- The aerofoil of a folding rotor blade on a spraying drone; this rotor turns clockwise seen from above.
- Datum: the blade's pivot, 38 mm from the rotor's axis. The tip circle is 1,372 mm across.
- It goes over a ready-made spar of glass-filled nylon. The spar has an eye 20 mm across round a 14 mm metal bush, and runs out to 343 mm at about 60% of the blade's chord and half its thickness.
- Washers, 24 mm across, clamp the eye on faces 12 mm apart.
- Lift: about 56 N a blade in a loaded hover, up to 100 N.
- Speed: up to 2,500 rpm.
- Sun, grit and chemicals; crews replace blades in the field.
- 320,000 a year.

Pull, not lift, loads the root. Spar and aerofoil together weigh about 0.27 kg, centred 0.30 m from the axis, so 2,500 rpm gives 5.6 kN. The eye is built up to 29 mm across and 12 thick; both shots together leave 180 mm² beside the bush, at 31 MPa.

The same PA6-GF30 as the spar bonds well and shrinks alike. Over the spar the new plastic is only a few millimetres thick on each side, so it freezes without voids. Beyond 343 mm the blade is thin enough to mould solid.

Air speed rises toward the tip, so pitch falls from 20° at 130 mm to 7.5° at the end. The chord is widest, about 88 mm, near 200 mm and narrows to 36. Thickness goes from 11.7 to 2.5 mm, which keeps mass inboard. The blade rises 1.3° outward. The mould parts along the leading and trailing edges and is filled from the root. Flex at full lift is to be tested, as nylon softens when damp.

CAD program (build123d, mm):

```python
"""CW blade."""

from math import cos, radians, sin, sqrt, tan
from build123d import *

SIDES = (1, -1)
DRAFT = 1
ROTOR_D = 1372
BLADE_PIVOT = 38
ROOT_T = 12
CONING = 1.3
ROOT_D = 29
BLADE_BUSH = (14, 12)
GATE_FLAT, GATE_LEVEL, GATE_STUB, SPAR_GATE = 0.2, -0.3, 0.1, (3.5, 2.5)
SPAR_EYE, SPAR_END, SPAR_MIDDLE, SPAR_WIDTH, SPAR_DEPTH = 20, 350, 0.38, 0.6, 0.5  # the last three are shares of a section
BLADE_ROWS = [(7, 24, 0, 11.4), (20, 28, 2, 11.4), (40, 34, 10, 10.8), (75, 49, 19, 9.4), (130, 74, 20, 8.2), (195, 88, 17.5, 7.6),
              (280, 82, 14, 6.8), (400, 66, 11, 5.3), (520, 51, 9, 3.7), (ROTOR_D / 2 - BLADE_PIVOT, 36, 7.5, 2.2)]
CUT, KEEP = Mode.SUBTRACT, Mode.INTERSECT


def outline(points, radius=0):
    """A polygon with rounded corners; a point's third number is its own radius."""
    if sum(a[0] * b[1] - a[1] * b[0] for a, b in zip(points, [*points[1:], points[0]])) < 0:
        points = points[::-1]
    with BuildSketch() as sketch:
        Polygon(*[p[:2] for p in points], align=None)
        for x, y, r in ((*p, radius)[:3] for p in points):
            if r:
                fillet(sketch.vertices().sort_by_distance((x, y, 0))[0], r)
    return sketch.sketch


def oblong(x0, x1, y0, y1, radius=0):
    return outline([(x0, y0), (x1, y0), (x1, y1), (x0, y1)], radius)


def discs(d, *spots):
    with BuildSketch() as sketch:
        with Locations(*(spots or [(0, 0)])):
            Circle(d / 2)
    return sketch.sketch


def prism(sketch, start, end, draft=0, on=Plane.XY):
    """The sketch extruded from level start to level end of a plane, narrowing by the draft."""
    with BuildPart() as feature:
        extrude(sketch, abs(end - start), taper=draft)
        if end < start:
            mirror(about=Plane.XY, mode=Mode.REPLACE)
    return feature.part.moved(Location(on) * Pos(0, 0, start))


def pad(sketch, start, end, draft=0, on=Plane.XY, mode=Mode.ADD):
    add(prism(sketch, start, end, draft, on), mode=mode)


def pocket(sketch, start, end, draft=0, on=Plane.XY):
    pad(sketch, start, end, draft, on, CUT)


def parted(sketch, low, parting, high, draft=DRAFT, on=Plane.XY, mode=Mode.ADD):
    """A pad that narrows both ways from its parting line."""
    add(prism(sketch, parting, low, draft, on) + prism(sketch, parting, high, draft, on), mode=mode)


def blade_point(row, hand, share, lift):
    """The point of a section at a share of its chord from the leading edge, lifted off the camber line."""
    x, chord, pitch, thick = row
    y, z = chord * (0.5 - 0.1 * min(x / 130, 1) - share), lift + 0.14 * chord * min(x / 130, 1) * (share * (1 - share) - 0.2)
    a = radians(pitch)
    return Vector(x, hand * (y * cos(a) - z * sin(a)), y * sin(a) + z * cos(a) + max(x - 20, 0) * tan(radians(CONING)))


def aerofoil(row, hand):
    shares = (0.02, 0.08, 0.2, 0.4, 0.6, 0.8, 1)
    half = [0.45 * s + row[3] * 1.3 * sqrt(s) * (1 - s) for s in shares]
    upper, lower = ([blade_point(row, hand, s, side * h) for s, h in zip(shares, half)] for side in SIDES)
    skin = Edge.make_spline([*upper[::-1], blade_point(row, hand, 0, 0), *lower], parameters=[*(-sqrt(s) for s in shares[::-1]), 0, *map(sqrt, shares)])
    return Face(Wire([skin, Edge.make_line(lower[-1], upper[-1])]))


def blade_stations(count=22):
    """Rows at even steps, on a fair curve through BLADE_ROWS."""
    first, last = BLADE_ROWS[0][0], BLADE_ROWS[-1][0]
    curve = Edge.make_spline([Vector(row[1:]) for row in BLADE_ROWS], parameters=[row[0] for row in BLADE_ROWS]).geom_adaptor()
    return [(x, *curve.Value(x).Coord()) for x in (first + (last - first) * k / (count - 1) for k in range(count))]


def spar_section(row, hand):
    angles = [radians(a) for a in range(0, 361, 30)]
    points = [blade_point(row, hand, SPAR_MIDDLE + SPAR_WIDTH / 2 * sin(a), SPAR_DEPTH / 2 * row[3] * cos(a) * (1 + sin(a) ** 2 / 2)) for a in angles[:-1]]
    return Face(Wire([Edge.make_spline(points, periodic=True, parameters=angles)]))


def blade_eye(d):
    """The eye round the bush, with a small flat where the gate is cut off."""
    parted(discs(d), -ROOT_T / 2, 0, ROOT_T / 2)
    pocket(discs(BLADE_BUSH[0]) + oblong(-d, GATE_FLAT - d / 2, -d, d), -ROOT_T, ROOT_T)


def make_spar(hand):
    """The blade's first shot, round the bush: its thick inner half is solid, yet each shot is thin enough to freeze without voids."""
    with BuildPart() as spar:
        loft([spar_section(row, hand) for row in blade_stations() if row[0] < SPAR_END])
        blade_eye(SPAR_EYE)
    return spar.part


def trimmed_spar(hand):
    """The spar as it goes into the second mould, with the stub of its gate."""
    flat, (width, depth) = GATE_FLAT - SPAR_EYE / 2, SPAR_GATE
    return make_spar(hand) + prism(oblong(flat - GATE_STUB, flat, -width / 2, width / 2), GATE_LEVEL, GATE_LEVEL + depth)


def whole_blade(hand):
    tip = BLADE_ROWS[-1][0]
    with BuildPart() as blade:
        loft([aerofoil(row, hand) for row in blade_stations()])
        lead, trail = (blade_point(BLADE_ROWS[-1], hand, share, 0).Y for share in (0.04, 0.96))
        pad(outline([(0, 99 * hand), (tip - 250, 99 * hand), (tip - 0.1, lead, 6), (tip - 0.1, trail, 6), (tip - 250, -99 * hand), (0, -99 * hand)]), -40, 40, mode=KEEP)
        blade_eye(ROOT_D)
    return blade.part


hand = -1

with BuildPart() as blade:
    add(whole_blade(hand))
    add(trimmed_spar(hand), mode=CUT)

result = blade.part
```
